The front head bolts an electric actuator to its machine and carries the rotor's front bearing. We need 600 a year. All z values run back from the front face, on the axis.

- Machine: 110 mm square pad, four M8 screws on 85 × 56 mm, often undone.
- Rod cartridge: 72.92 mm diameter, seated at z = 29, O-ring sealed, held by three M4 screws (at 90°, 210° and 330°) and a 4 mm pin (at 270°) on a 60 mm circle.
- Motor housing: butts at z = 38, with a bore of 100 mm for 10 mm, then 98 mm, sealed to IP65.
- Four M8 tie screws on a 91 mm square, with 2 mm washers; heads 8 mm high must not stand out.
- Bearing: 78 × 10 mm, front at z = 46.5, free to slide, pushed back by a wave spring 2.5 mm high.
- A 42.6 mm rod passes through. A 52 mm nut housing comes forward to z = 37.1 and must meet a rubber ring, 52 × 44 × 4 mm, 0.5 mm later.
- Load: 14,679 N along the axis, both ways.

The head passes 14,679 N from the tie screws to the mounting screws, and the bearing must run true to the motor housing. I mill it from 6061, with spigot and bearing seat finished in one set-up.

The mounting threads are tapped M10 × 1.25 for steel M8 inserts, because they are often undone. Each takes 3,670 N over π × 10 × 13 / 2 = 204 mm², or 18 MPa in the aluminium. Tightening asks more of it: an M8 screw of class 8.8 at 25 N m pulls with about 17,000 N, or 83 MPa, still under half of the 207 MPa at which 6061-T6 shears. Corner pockets 11 mm deep hide the tie screws' washers and heads with 1 mm to spare, and leave 27 mm of metal below.

A 15 mm web separates cartridge and bearing and holds the M4 threads. From behind it is opened to 53 mm for the nut housing, with a shallow 52 mm seat that puts the rubber ring's face at z = 36.6. The bearing seat is 78.02 mm, so the outer ring slides. It runs on past the spigot in a 90 mm boss, to z = 57.

The model, in CadQuery:

```python
"""Front head."""

import math
import cadquery as cq

STROKE = 152.4
OVERRUN = 0.5  # from each end of the stroke to its bumper
LEAD_IN, SEAL_LEAD_IN = 0.5, 0.8  # chamfers of bores and shaft ends, and of bores that an O-ring enters
SPIGOT_PLAY = 0.08
PITCH = {3: 0.5, 4: 0.7, 6: 1, 8: 1.25}
CLEARANCE = {3: 3.4, 4: 4.5, 6: 6.6, 8: 9}
FRAME, HEAD_CORNER_R = 110, 7
FACE_EDGE = 0.6
HEAD_L = 38
TIE_SQUARE = 91
POCKET, POCKET_DEEP, POCKET_R = 18.5, 11, 6.5
MOUNT_ACROSS, MOUNT_HIGH = 85, 56  # four M8 mounting threads
INSERT_D, INSERT_COLLAR_D = 10, 11  # steel inserts in M10 x 1.25, with a collar that lies flush
INSERT_COLLAR_T = 1
INSERT_TAP = 16
PILOT_D = 73
CARTRIDGE_SEAT, HEAD_WEB, HEAD_BORE = 29, 15, 44
NUT_WAY_D, BUMPER_SEAT, HEAD_BOSS_D = 53, 1.5, 90  # the nut housing's way into the web, and the boss round the front bearing
SPIGOT_L, SPIGOT_GLAND_Z = 9, 3  # the spigot's length in the motor housing, and its O-ring's groove from the shoulder
CARTRIDGE_PCD = 60
GLAND_W = 2.8
GLAND_DEEP = 1.5
CARTRIDGE_DOWEL_D = 4
DOWEL_DEEP = 6.5
DOWEL_TIGHT = 0.02
STATOR_SEAT_D = 100
FRONT_BEARING_D = 78
FRONT_BEARING_W = 10
FLOAT_PLAY = 0.02  # its outer ring slides in the head
WAVE_HIGH = 2.5
WAVE_Y = CARTRIDGE_SEAT + HEAD_WEB
HEAD_BACK = WAVE_Y + WAVE_HIGH + FRONT_BEARING_W + LEAD_IN
HUB_Y = 296
BUMPER_D = 52
BUMPER_T = 4
NUT_L = 64
NUT_WEB_Z = 21
NUT_WEB = 6
CAP_L = 11
NUT_Z = NUT_WEB_Z + NUT_WEB
NUT_HOUSING_L = NUT_Z + NUT_L + CAP_L
NUT_HOUSING_Y = HUB_Y - BUMPER_T - OVERRUN - NUT_HOUSING_L
FRONT_BUMPER_Y = NUT_HOUSING_Y - STROKE - OVERRUN - BUMPER_T


def polar(radius, angle):
    return radius * math.cos(math.radians(angle)), radius * math.sin(math.radians(angle))


def circle_of(pcd, count, start=0):
    return [polar(pcd / 2, start + 360 * k / count) for k in range(count)]


def corners_of(wide, high, x=0, y=0):
    return [(x + u * wide / 2, y + v * high / 2) for u, v in ((1, 1), (-1, 1), (-1, -1), (1, -1))]


TIE_HOLES = corners_of(TIE_SQUARE, TIE_SQUARE)
MOUNT_HOLES = corners_of(MOUNT_ACROSS, MOUNT_HIGH)
CARTRIDGE_HOLES = circle_of(CARTRIDGE_PCD, 3, 90)
CARTRIDGE_DOWEL = polar(CARTRIDGE_PCD / 2, 270)


def half_section(*corners):
    """The sketch of a turned piece, from its corners: (diameter, z)."""
    return cq.Workplane("XZ").polyline([(d / 2, z) for d, z in corners]).close()


def drill_point(d):
    return d / 2 / math.tan(math.radians(59))


def drilled_depth(thread, pitch):
    """The full diameter of a tap drill goes two pitches past the thread."""
    return thread + 2 * pitch


def blind_hole(d, depth):
    """What a drill takes out above z = 0."""
    return half_section((0, 0), (d, 0), (d, depth), (0, depth + drill_point(d))).revolve()


def tapped_hole(d, thread, pitch):
    """A blind thread above z = 0, with the tap drill's hole over it."""
    core, depth = round(d - pitch, 2), drilled_depth(thread, pitch)
    return half_section((0, 0), (d, 0), (d, thread), (core, thread), (core, depth),
                        (0, depth + drill_point(core))).revolve()


SPIGOT_D = STATOR_SEAT_D - SPIGOT_PLAY
SPIGOT_GLAND_D = STATOR_SEAT_D - 2 * GLAND_DEEP
FRONT_SEAT_D = FRONT_BEARING_D + FLOAT_PLAY

spigot_end, bumper_rim = HEAD_L + SPIGOT_L, FRONT_BUMPER_Y + BUMPER_SEAT

head = cq.Workplane("XY").rect(FRAME, FRAME).extrude(HEAD_L).edges("|Z").fillet(HEAD_CORNER_R)
spigot = half_section(
    (0, HEAD_L), (SPIGOT_D, HEAD_L), (SPIGOT_D, spigot_end - LEAD_IN), (SPIGOT_D - 2 * LEAD_IN, spigot_end),
    (HEAD_BOSS_D, spigot_end), (HEAD_BOSS_D, HEAD_BACK - LEAD_IN), (HEAD_BOSS_D - 2 * LEAD_IN, HEAD_BACK),
    (0, HEAD_BACK),
).revolve()
head = head.union(spigot)

gland = (
    cq.Workplane("XY", origin=(0, 0, HEAD_L + SPIGOT_GLAND_Z))
    .circle(STATOR_SEAT_D / 2)
    .circle(SPIGOT_GLAND_D / 2)
    .extrude(GLAND_W)
)
head = head.cut(gland)

# corner pockets for the tie screws' heads
pockets = (
    cq.Workplane("XY")
    .pushPoints(corners_of(FRAME, FRAME))
    .rect(2 * POCKET, 2 * POCKET)
    .extrude(POCKET_DEEP)
    .edges("|Z")
    .fillet(POCKET_R)
)
head = head.cut(pockets).faces("<Z").edges().chamfer(FACE_EDGE)

# cartridge seat, rod's way, bumper seat, nut housing's way and bearing seat
bore = half_section(
    (0, 0), (PILOT_D + 2 * SEAL_LEAD_IN, 0), (PILOT_D, SEAL_LEAD_IN), (PILOT_D, CARTRIDGE_SEAT),
    (HEAD_BORE, CARTRIDGE_SEAT), (HEAD_BORE, FRONT_BUMPER_Y), (BUMPER_D, FRONT_BUMPER_Y), (BUMPER_D, bumper_rim),
    (NUT_WAY_D, bumper_rim), (NUT_WAY_D, WAVE_Y), (FRONT_SEAT_D, WAVE_Y), (FRONT_SEAT_D, HEAD_BACK - LEAD_IN),
    (FRONT_SEAT_D + 2 * LEAD_IN, HEAD_BACK), (0, HEAD_BACK),
).revolve()
head = head.cut(bore)

head = head.cut(cq.Workplane("XY").pushPoints(TIE_HOLES).circle(CLEARANCE[8] / 2).extrude(HEAD_BACK))

mount_hole = tapped_hole(INSERT_D, INSERT_TAP, PITCH[8]).union(
    cq.Workplane("XY").circle(INSERT_COLLAR_D / 2).extrude(INSERT_COLLAR_T)
)
for x, y in MOUNT_HOLES:
    head = head.cut(mount_hole.translate((x, y, 0)))

# M4 through the web
head = head.cut(cq.Workplane("XY").pushPoints(CARTRIDGE_HOLES).circle(4 / 2).extrude(HEAD_BACK))

dowel_hole = blind_hole(CARTRIDGE_DOWEL_D - DOWEL_TIGHT, DOWEL_DEEP)
head = head.cut(dowel_hole.translate((*CARTRIDGE_DOWEL, CARTRIDGE_SEAT)))

result = head
```
